A laser scanner on our tunnel robot stands in the open under dripping cables. It is a cylinder, 109 mm in diameter, with a flat top. The optical window begins 18 mm below that top and goes all the way round; nothing may hide it. Water must not lie on the top or run down over the window. Above, a camera head swings past, so stay within 15 mm of the scanner's top face. The scanner has no screw holes up there. There is no load beyond a knock from a hand. The part is seen, and should match the white body. Sixty are wanted each year.

Water has to leave sideways and drop clear of the window. The cap is a shallow dome, 5 mm high in the middle and 3 at the rim, so nothing stands on it. It is 117 mm across, which puts its rim 4 mm outside the scanner. Under a skirt with a rounded lower edge and a flat underside, water would creep inward to the scanner's side and run down over the window. So the outer 1.5 mm of the skirt is carried 3 mm further down, with square lower edges that the drips fall from; this lip stands 2.5 mm off the scanner and ends 11 mm above the window.

A skirt reaches 4 mm down round the scanner's edge with 0.3 mm of play. It centres the cap for bonding, since there are no screws, and but for its lip ends 14 mm above the window. The rim's upper edge is rounded by 3 mm.

Sixty a year don't justify a mould. PA12 sintered from powder needs no tool, and the 3 to 5 mm section is stiff enough for a knock; the lip is thinner, but only 3 mm deep. It is filled and painted white, which also closes the surface against water.

CAD program (FreeCAD, mm):

```python
"""Lidar cap."""

import math
import FreeCAD as App
import Part
from FreeCAD import Vector

LIDAR_D = 109

inner = LIDAR_D / 2 + 0.3
rim = inner + 3.7

# the rounded corner between the skirt and the sloping top
radius = 3
slope = math.atan2(5 - 3, rim)
half = (math.pi / 2 - slope) / 2
setback = radius * math.tan(half)
centre = Vector(rim - radius, 0, 3 - setback)
start = Vector(rim, 0, 3 - setback)
middle = centre + Vector(radius * math.cos(half), 0, radius * math.sin(half))
end = Vector(rim - setback * math.cos(slope), 0, 3 + setback * math.sin(slope))

# the skirt's outer edge runs on down as a square lip, which drips fall from
outline = Part.makePolygon([
    end,
    Vector(0, 0, 5),
    Vector(0, 0, 0),
    Vector(inner, 0, 0),
    Vector(inner, 0, -4),
    Vector(inner + 2.2, 0, -4),
    Vector(inner + 2.2, 0, -7),
    Vector(rim, 0, -7),
    start,
])
corner = Part.Arc(start, middle, end).toShape()
profile = Part.Face(Part.Wire(outline.Edges + [corner]))
cap = profile.revolve(Vector(0, 0, 0), Vector(0, 0, 1), 360)

result = cap
Part.show(result)
```
